Several pivots on a palletizing robot end in a round eye with bearings inside. One side of each eye is open and needs a cover that keeps abrasive dust out and lets a grease gun fill the bearings.

The eye's machined face is the datum. It is flat to 110 across, with a 75 mm bearing bore in the middle and four M5 threads, 13 deep, on a 92 circle. Inside, the end of the pivot pin stands 1 mm below that face, and the eye turns around it. The grease nipple has an M8 thread 5 mm long.

The only load is grease pressure, which the seal on the other side relieves. A robot has five of these eyes, so we need 600 covers a year.

With the pin's end 1 mm under the face, nothing may reach into the eye. That makes the cover a flat disc, laser cut from 5 mm mild steel plate and tumbled.

Five millimetres is just the length of the nipple's thread, so the nipple screws into the middle and ends flush inside. It also leaves room for the countersinks of the four M5 screws, so only the nipple stands proud.

The disc is 108 across: it stays inside the eye's 110 mm flat and leaves 2.4 mm of metal outside the countersinks. It overlaps the bearing bore by more than 16 mm all round.

The model, in FreeCAD:

```python
"""Eye cap."""

import math
import FreeCAD as App
import Part
from FreeCAD import Vector

CLEAR = {3: 3.4, 4: 4.5, 5: 5.5, 6: 6.6, 8: 9, 10: 11, 12: 13.5, 16: 17.5, 20: 22, 24: 26}
CAP_D, CAP_T, CAP_PCD = 104, 5, 92
MIDDLE = [(0, 0)]


def polar(r, degrees):
    return r * math.cos(math.radians(degrees)), r * math.sin(math.radians(degrees))


def circle(pcd, count, start=0):
    return [polar(pcd / 2, start + 360 * k / count) for k in range(count)]


def tapped_through(at, d, depth):
    return [Part.makeCylinder(d / 2, depth, Vector(x, y, 0)) for x, y in at]


def countersunk(at, d, through):
    lead = (2.24 * d - CLEAR[d]) / 2
    r = CLEAR[d] / 2
    cutters = []
    for x, y in at:
        hole = Part.makeCylinder(r, through - lead, Vector(x, y, 0))
        seat = Part.makeCone(r, r + lead, lead, Vector(x, y, through - lead))
        cutters.append(hole.fuse(seat))
    return cutters


def plate(d, thick, *holes):
    """A flat piece on z = 0."""
    part = Part.makeCylinder(d / 2, thick)
    for cutters in holes:
        for cutter in cutters:
            part = part.cut(cutter)
    return part.removeSplitter()


CAP_SCREWS = circle(CAP_PCD, 4, 45)
CAP_HOLES = countersunk(CAP_SCREWS, 5, CAP_T)
CAP_NIPPLE = tapped_through(MIDDLE, 8, CAP_T)

result = plate(CAP_D + 4, CAP_T, CAP_HOLES, CAP_NIPPLE)
Part.show(result)
```
